Please draw the top half of a dimmer box that hangs in a sign's cord, 5,000 a year. Origin: footprint centre, underside z = 0.

The lower half is 100 x 40 mm, R6, with its rim at z = 14.5 and its inner floor at z = 2. Its tongues, 70 mm long, stand at |y| = 18 to 18.9 up to z = 16. The circuit board's top is at z = 8 and must be clamped at its holes, (±40, ±11.5); 2.9 mm tapping screws come up through them to z = 17.4.

Rocker switch at (-18, 0): cut-out 19.2 x 13, panel 0.8 to 2.5 mm, 20 mm deep with tabs, which pass through the board. Potentiometer at (20, 0): M7 bush seated at z = 18, nut 10 mm across flats and 2 high, for a 1.6 mm panel. The 20 mm knob's underside is at z = 23.5.

Cord grommet at x = -50, hexagonal neck 7.5 across flats; 10 mm plug grip at x = 50; both axes at z = 14.5.

Two parts set the height. The switch needs 20 mm above the lower floor at z = 2, and the knob's underside is at 23.5. A top face at z = 23 leaves 1 mm under the tabs and 0.5 mm under the knob.

The potentiometer seats lower, at z = 18, so the top dips into a 17 mm well with a 1.6 mm floor. The nut lies in it, hidden by the knob, with about 2.7 mm round its corners for a socket spanner. The bush hole is 7.3 mm.

The lid is moulded in ABS, with 2 mm walls, which suit the switch's snaps, and 1° of draft. Four 5.8 mm bosses reach down to the board, with 2.4 mm pilots that give the screws 9.4 mm of hold.

The rim is at z = 14.8, 0.3 mm above the lower one, so the screws clamp the board and not the rims. Recesses take the tongues with 0.2 mm of play. The cord openings are cut into the rim, without side cores.

The part in CadQuery (millimetres):

```python
"""Dimmer lid."""

import math

import cadquery as cq

CASE_PLAN = CASE_L, CASE_W, CASE_R = 100, 40, 6
CASE_H, SHELL_R, WALL, DRAFT = 23, 3, 2, 1
SPLIT, RIM_GAP = 14.5, 0.3  # the rims stay apart, so that the screws clamp the board
LID_RIM = SPLIT + RIM_GAP
TONGUE_L, TONGUE_W, TONGUE_H, PLAY = 70, 0.9, 1.5, 0.2
LID_BOSS_D = 5.8
ROOT_R = 0.5
SCREWS = [(x, y) for x in (-40, 40) for y in (-11.5, 11.5)]
PILOT_D = 2.4
PCB_T = 1.6
PCB_Z = 6.4
PCB_TOP = PCB_Z + PCB_T
SWITCH_X, SWITCH_CUT = -18, (19.4, 13)  # cut-out of a 21 x 15 rocker switch in a 2 mm panel
POT_X = 20
POT_HOLE = 7.3
WELL_D = 17
SOCKET_HOLE = 11.5
NECK_AF = 7.5
POT_FRONT = 10  # panel's back above the board
POT_PANEL = 1.6  # floor of the potentiometer's well, and the wall round it
WELL_FLOOR = PCB_TOP + POT_FRONT + POT_PANEL


def cup(plan, rim, to, inset=0):
    """A drafted body from its rim to its closed end; with an inset, the room inside."""
    length, width, radius = plan
    outline = (
        cq.Sketch()
        .rect(length - 2 * inset, width - 2 * inset)
        .vertices()
        .fillet(radius - inset)
    )
    return (
        cq.Workplane("XY", origin=(0, 0, rim))
        .placeSketch(outline)
        .extrude(to - rim - inset, taper=DRAFT)
        .faces(">Z")
        .edges()
        .fillet(min(SHELL_R, radius - 0.4) - inset)
    )


def case_shell(rim, to):
    neck = (
        cq.Workplane("YZ", origin=(-CASE_L / 2, 0, SPLIT))
        .polygon(6, NECK_AF / math.cos(math.pi / 6))
        .extrude(2 * WALL, both=True)
    )
    socket = (
        cq.Workplane("YZ", origin=(CASE_L / 2, 0, SPLIT))
        .circle(SOCKET_HOLE / 2)
        .extrude(2 * WALL, both=True)
    )
    return cup(CASE_PLAN, rim, to).cut(cup(CASE_PLAN, rim, to, WALL)).cut(neck).cut(socket)


def boss_roots(half, z):
    return half.edges().filter(lambda edge: edge.IsClosed() and abs(edge.Center().z - z) < 0.01)


def nut_well():
    return (
        cq.Workplane("XY", origin=(POT_X, 0, CASE_H))
        .circle(WELL_D / 2)
        .extrude(WELL_FLOOR - CASE_H, taper=DRAFT)
        .faces("<Z")
        .edges()
        .fillet(ROOT_R)
    )


ceiling = CASE_H - WALL
bosses = (
    cq.Workplane("XY", origin=(0, 0, PCB_TOP))
    .pushPoints(SCREWS)
    .circle(LID_BOSS_D / 2)
    .extrude(ceiling - PCB_TOP, taper=-DRAFT)
)
pot_boss = (
    cq.Workplane("XY", origin=(POT_X, 0, PCB_TOP + POT_FRONT))
    .circle(WELL_D / 2 + POT_PANEL)
    .extrude(ceiling - PCB_TOP - POT_FRONT, taper=-DRAFT)
)
lid = case_shell(LID_RIM, CASE_H).union(bosses).union(pot_boss)
lid = boss_roots(lid, ceiling).fillet(ROOT_R)

pilots = (
    cq.Workplane("XY", origin=(0, 0, PCB_TOP))
    .pushPoints(SCREWS)
    .circle(PILOT_D / 2)
    .extrude(ceiling - PCB_TOP, taper=DRAFT / 2)
)
grooves = (
    cq.Workplane("XY", origin=(0, 0, LID_RIM))
    .pushPoints([(0, y) for y in (WALL - CASE_W / 2, CASE_W / 2 - WALL)])
    .rect(TONGUE_L + 2 * PLAY, 2 * (TONGUE_W + PLAY))
    .extrude(TONGUE_H)
)
switch = cq.Workplane("XY", origin=(SWITCH_X, 0, ceiling)).rect(*SWITCH_CUT).extrude(WALL)
pot_hole = cq.Workplane("XY", origin=(POT_X, 0, WELL_FLOOR)).circle(POT_HOLE / 2).extrude(-POT_PANEL)

result = lid.cut(nut_well()).cut(pilots).cut(grooves).cut(switch).cut(pot_hole)
```
